A tap's conical body needs a foot that centres it, carries it on the sink's deck and keeps water out of the 35 mm hole. Heights are from the deck's top. The body's foot is 51.5 mm across at 12 mm, with a recess 43 mm wide that goes up to 20. Two hoses and a stud pass down inside a radius of 16 mm, and the stud pulls body and foot against the deck. The ledge allows 70 mm across. A load of 63 N on the spout's outlet, 220 mm from the tap's axis, tips the tap with 14 N·m. Water with cleaners runs down the cone, and the piece is in plain view below polished chrome. Before the tap is installed, the foot must stay on the body by itself. 20,000 are needed a year.

The ring must seal twice, to the deck and to the body. I turn it from CW617N hollow bar and chrome it to match.

Its foot is 62 mm across, inside the 70 allowed. Underneath, a recess 2 mm deep takes a 48 x 2.5 O-ring, which is squeezed by a fifth before the metal meets the deck. The bore of 48 stays 6.5 mm clear of the hole all round. The recess is 52.6 mm wide and the O-ring 53, so the rim grips it and it doesn't drop out during fitting.

A 42.9 mm spigot, 6 mm high, centres the body with 0.1 mm of play. A second O-ring in its groove stops water from the cone, and its friction keeps the ring on the body until the tap is clamped. The 38 mm bore leaves 3 mm round the hoses. Above the rounded foot the ring steps in to 56 mm, still wider than the cone.

The model, in FreeCAD:

```python
"""Base ring."""

import FreeCAD as App
import Part
from FreeCAD import Vector

EDGE = 0.4                       # broken edges
PLAY = 0.1                       # turned spigots, running or brazed
BASE_D, BASE_BEAD_H, BASE_STEP_D, BASE_H = 62, 6, 56, 12
BASE_BORE_D, BASE_SPIGOT_H = 38, 6
BASE_SEAL = 48, 2.5                              # O-ring, bore and cord; it stays on the deck with the tap 7 off the hole's centre
FOOT_SEAL, FOOT_SEAL_Z = (40, 1.5), 15.5         # O-ring on the spigot: it seals the ring to the body and keeps it on
RECESS_D = 43
BEAD_R = 0.8


def barrel(d, z0, z1):
    """A cylinder on the z axis."""
    return Part.makeCylinder(d / 2, z1 - z0, Vector(0, 0, z0))


def rim(shape, z):
    """The circular edges at height z."""
    return [
        e for e in shape.Edges
        if isinstance(e.Curve, Part.Circle) and abs(e.Curve.Center.z - z) < 1e-6
    ]


def gland(cord):
    """Depth and width of the groove that squeezes an O-ring by a fifth."""
    return round(0.8 * cord, 1), round(1.35 * cord, 1)


def groove(root_d, z, width):
    """A groove round the outside, with its middle at z."""
    z0, z1 = z - width / 2, z + width / 2
    return barrel(BASE_D, z0, z1).cut(barrel(root_d, z0, z1))


bore, cord = BASE_SEAL
depth, width = gland(FOOT_SEAL[1])

bead = barrel(BASE_D, 0, BASE_BEAD_H)
bead = bead.makeFillet(BASE_BEAD_H / 2 - 0.2, rim(bead, 0) + rim(bead, BASE_BEAD_H))

step = barrel(BASE_STEP_D, BASE_BEAD_H, BASE_H)
step = step.makeFillet(BEAD_R, rim(step, BASE_H))

spigot = barrel(RECESS_D - PLAY, BASE_H, BASE_H + BASE_SPIGOT_H)
spigot = spigot.makeChamfer(EDGE, rim(spigot, BASE_H + BASE_SPIGOT_H))
spigot = spigot.cut(groove(RECESS_D - 2 * depth, FOOT_SEAL_Z, width))

result = bead.fuse(step).fuse(spigot)
result = result.cut(barrel(BASE_BORE_D, 0, BASE_H + BASE_SPIGOT_H))
result = result.cut(barrel(bore + 2 * cord - 0.4, 0, gland(cord)[0]))    # grips the O-ring by its rim
result = result.removeSplitter()

Part.show(result)
```
